Fresh plastic under two printing nozzles has to be cooled by one small blower. This duct leads the air there.

Origin midway between the nozzle tips; x rearward, z up. The tips are at y = ±25 mm. The blower's outlet, 27 × 8 mm, faces down at z = 63 mm, from x = −24 to −16 mm. Behind the duct is a steel plate whose front face is at x = −15 mm and whose lower edge is at z = 6 mm. M3 screws can enter it at y = ±18.5 mm, z = 58 mm. Two fans on the plate fill y = 10 to 40 mm on each side, z = 21 to 51 mm, out to x = −25 mm.

Behind the plate, heater blocks at up to 420 °C begin at x = −10 mm, with undersides at z = 5.5 mm; the air must pass below them. Stay 2 mm above the tips, and behind x = −37 mm, where the door's fittings begin. Chamber air is at 70 °C. Build 400 a year.

The air must go down between two fans, spread sideways and leave at two places. That is a closed, branching passage, so it is printed in PA12 powder in one piece, with 1.2 mm walls; loose powder leaves by the inlet and both spouts.

The inlet is 30 mm wide outside and narrows to 18 mm, which passes between the fans with 1 mm on each side. Below them a header 64 mm wide feeds both spouts. It stands 3 mm off the plate, away from the blocks' heat.

Each spout ends in a slot 11.6 × 3 mm, 18 mm before the nozzle, and points 20° downward. The jet's middle drops from z = 5.2 mm and meets the print about 4 mm before the tip, after passing under plate and block. The spouts' lowest edge is 2.5 mm above the tips.

Two ears, 3 mm thick, take the screws beside the inlet.

The model, in build123d:

```python
"""Part duct. It leads the blower's air down between the sink fans, along a header before the shield, and out of a spout at each nozzle. The origin lies between the nozzles' tips."""

import math
from build123d import *

FRAME_SHEET = 2
CLEAR = {2: 2.4, 3: 3.4, 4: 4.5, 5: 5.5}
SIDES = (-1, 1)  # right, left
NOZZLE_Z = 495
NOZZLE_PITCH = 50
SHELF_DX = -13
SHELF_Z = (548, 558)
BLOWER = 40
BLOWER_T = 10
BLOWER_Z = 578
FAN_PLATE_DX = SHELF_DX - FRAME_SHEET
DUCT_SCREW_Y = 18.5
DUCT_EAR = 3
DUCT_WALL, DUCT_W, HEADER_DX, HEADER_Z = 1.2, 18, (-31, -18), (NOZZLE_Z + 10, NOZZLE_Z + 20)
SPOUT_W, SPOUT_H, SPOUT_L, SPOUT_Z, SPOUT_DIP = 14, 3, 6, NOZZLE_Z + 2.5, 20  # the jets pass under shield and blocks, onto the bead
SHELF_MID = sum(SHELF_Z) / 2
LOW = (Align.CENTER, Align.CENTER, Align.MIN)
CUT = Mode.SUBTRACT
UP = (0, 0, 1)
DOWN = (0, 0, -1)
REAR = (1, 0, 0)
FRONT = (-1, 0, 0)
LEFT = (0, 1, 0)


def at(x, y, z, way=UP, x_way=None):
    """A place whose z axis points along way."""
    return Location(Plane((x, y, z), x_dir=x_way or (LEFT if way[0] else REAR), z_dir=way))


def slab(xs, ys, zs, mode=Mode.ADD):
    """A box between two values on each axis."""
    with Locations((sum(xs) / 2, sum(ys) / 2, sum(zs) / 2)):
        Box(abs(xs[1] - xs[0]), abs(ys[1] - ys[0]), abs(zs[1] - zs[0]), mode=mode)


def boss(points, d, length, way=UP, mode=Mode.ADD):
    with Locations(*[at(*point, way) for point in points]):
        Cylinder(d / 2, length, align=LOW, mode=mode)


def drill(points, d, depth, way=DOWN):
    boss(points, d, depth, way, CUT)


def outline(points, mode=Mode.ADD):
    """A polygon in a sketch, whichever way round its points run."""
    points = [tuple(point)[:2] for point in points]
    area = sum(a[0] * b[1] - b[0] * a[1] for a, b in zip(points, points[1:] + points[:1]))
    return Polygon(*(points if area > 0 else points[::-1]), align=None, mode=mode)


NOZZLES = [s * NOZZLE_PITCH / 2 for s in SIDES]


def spout_point(dx, above):
    """A point of a spout's section, so far above its sloping underside."""
    return dx, SPOUT_Z + above + (HEADER_DX[1] - dx) * math.tan(math.radians(SPOUT_DIP))


(front, back), (low, high), top, wall = HEADER_DX, HEADER_Z, BLOWER_Z - BLOWER / 2, DUCT_WALL
shell = [(front, high), spout_point(front, 0), spout_point(back, 0), (back, high)]
passage = [(front + wall, high - wall), spout_point(front + wall, wall), spout_point(back, wall), spout_point(back, wall + SPOUT_H), spout_point(back - SPOUT_L, wall + SPOUT_H), (back - SPOUT_L, high - wall)]
tips = Pos(0, 0, -NOZZLE_Z)
with BuildPart() as duct:
    with Locations(tips):
        slab((FAN_PLATE_DX - DUCT_EAR, FAN_PLATE_DX), (-DUCT_SCREW_Y - 4, DUCT_SCREW_Y + 4), (SHELF_MID - 4.5, SHELF_MID + 4.5))
        drill([(FAN_PLATE_DX, s * DUCT_SCREW_Y, SHELF_MID) for s in SIDES], CLEAR[3], DUCT_EAR, FRONT)
    for t, spout, mode in ((0, shell, Mode.ADD), (wall, passage, CUT)):
        half, reach = [(15 - t, top), (15 - t, top - 4 + t / 2), (DUCT_W / 2 - t, top - 11 + t / 2), (DUCT_W / 2 - t, low + t)], (NOZZLE_PITCH + SPOUT_W) / 2 - t
        with BuildSketch(tips * Plane.YZ.offset(FAN_PLATE_DX - t).location):
            outline(half + [(-y, z) for y, z in half[::-1]])
        extrude(amount=2 * t - BLOWER_T, mode=mode)
        with Locations(tips):
            slab((front + t, back - t), (-reach, reach), (low + t, high - t), mode)
        with BuildSketch(*[tips * Plane.XZ.offset(y).location for y in NOZZLES]):
            outline(spout)
        extrude(amount=SPOUT_W / 2 - t, both=True, mode=mode)

result = duct.part
```
